Where a connector holster passes through the lid of an outdoor charger, a static seal must stop hose water (IP65) reaching the mains compartment, from -25 °C to about 61 °C. Measured from the holster's axis, it lies on the flat floor of a round well whose wall stands at 52 mm radius with a 1 mm corner; the holster's four screw bosses rest on the same floor and reach out to 44.8 mm radius, and its circular skirt, 2 mm wide at 48.25 mm mean radius, stops 1.6 mm above the floor. Yearly need: 20,000.

Both faces are flat and the gap is fixed at 1.6 mm by the bosses, so a flat ring is enough. It is cut from silicone sheet with a steel-rule die, which spares a mould. Silicone keeps its spring from -25 to 61 °C.

The sheet is 2 mm thick. Closing to 1.6 mm squeezes it 0.4 mm, or 20%, however hard the screws are driven. At 30 Shore A it yields easily under the narrow skirt.

The ring runs from 45.5 to 51 mm radius. Inside, that leaves 0.7 mm to the bosses, so no rubber gets trapped under them. Outside, it ends where the floor's corner radius begins and so lies flat. The skirt's edge has 1.75 mm of rubber on either side. The ring can shift by 1 mm at most before it meets a boss or the wall, so the skirt always lands fully on it. The screws stand inside the ring, on the dry side.

CAD program (OpenSCAD, mm):

```openscad
// Holster gasket.

$fn = 180;

GASKET_RS = [45.5, 51];
GASKET_T = 2;

module annulus(inner, outer) {
    difference() {
        circle(outer);
        circle(inner);
    }
}

linear_extrude(GASKET_T)
    annulus(GASKET_RS[0], GASKET_RS[1]);
```
